In an air piston that carries one corner of a laboratory table, a central steel well hangs through the piston. This part joins the two and clamps the pieces stacked between them.

- Well: 22 mm diameter, with an M22 × 1 thread that extends from 5 mm below to 5 mm above the floor of the piston's recess. It is zinc plated.
- Recess in the aluminium piston: 41 mm diameter, 8 mm deep, with a 22.2 mm hole for the well.
- A support rod enters the well's 17 mm mouth and swings there, so nothing may stand above the mouth.
- Tightening and loosening are possible only from above, while a key inside holds the well. It is undone to change the diaphragm.
- Largest load: 5.5 bar on 24 cm² with the piston against its upper stop, 1,320 N.
- Indoors at 10 to 40 °C.
- 1,200 pieces a year, four in each table.

A threaded ring does the joining and clamping in one piece. It has to come undone after years in place, so I make it of phosphor bronze, which does not seize on a steel thread as steel may.

It is 5 mm thick, which brings its top level with the well's mouth and leaves the rod free. That gives nearly five turns of thread. Counting half the cylinder as metal, the shear stress is 1,320/(π · 21 · 5/2) = 8 MPa, which is low for bronze.

The outside diameter is 40 mm in a 41 mm recess. This spreads the load on the softer aluminium to less than 2 MPa, but leaves no room for a spanner round the ring. Two 2.5 mm holes on a 31 mm circle take a pin spanner instead. They lie midway between thread and rim.

The ring is turned from bar, drilled in a jig and tumbled.

The part in FreeCAD (millimetres):

```python
"""Lock ring."""

import FreeCAD as App
import Part
from FreeCAD import Vector

LOCK_D = 40
LOCK_T = 5
EDGE = 0.5
WELL_THREAD = 22
PIN_HOLE, LOCK_PINS = 2.5, 31  # for a pin spanner


def rims(part, d, *heights):
    """The circular edges of diameter d at these heights."""
    return [e for e in part.Edges if isinstance(e.Curve, Part.Circle)
            and abs(2 * e.Curve.Radius - d) < 0.01
            and any(abs(e.Curve.Center.z - z) < 0.01 for z in heights)]


def collar(d, bore, h):
    ring = Part.makeCylinder(d / 2, h)
    ring = ring.makeChamfer(EDGE, rims(ring, d, 0, h))
    return ring.cut(Part.makeCylinder(bore / 2, h + 2, Vector(0, 0, -1)))


# the nut that clamps the piston and the pieces under it to the well
ring = collar(LOCK_D, WELL_THREAD, LOCK_T)
for y in (LOCK_PINS / 2, -LOCK_PINS / 2):
    ring = ring.cut(Part.makeCylinder(PIN_HOLE / 2, LOCK_T + 2, Vector(0, y, -1)))

result = ring
Part.show(result)
```
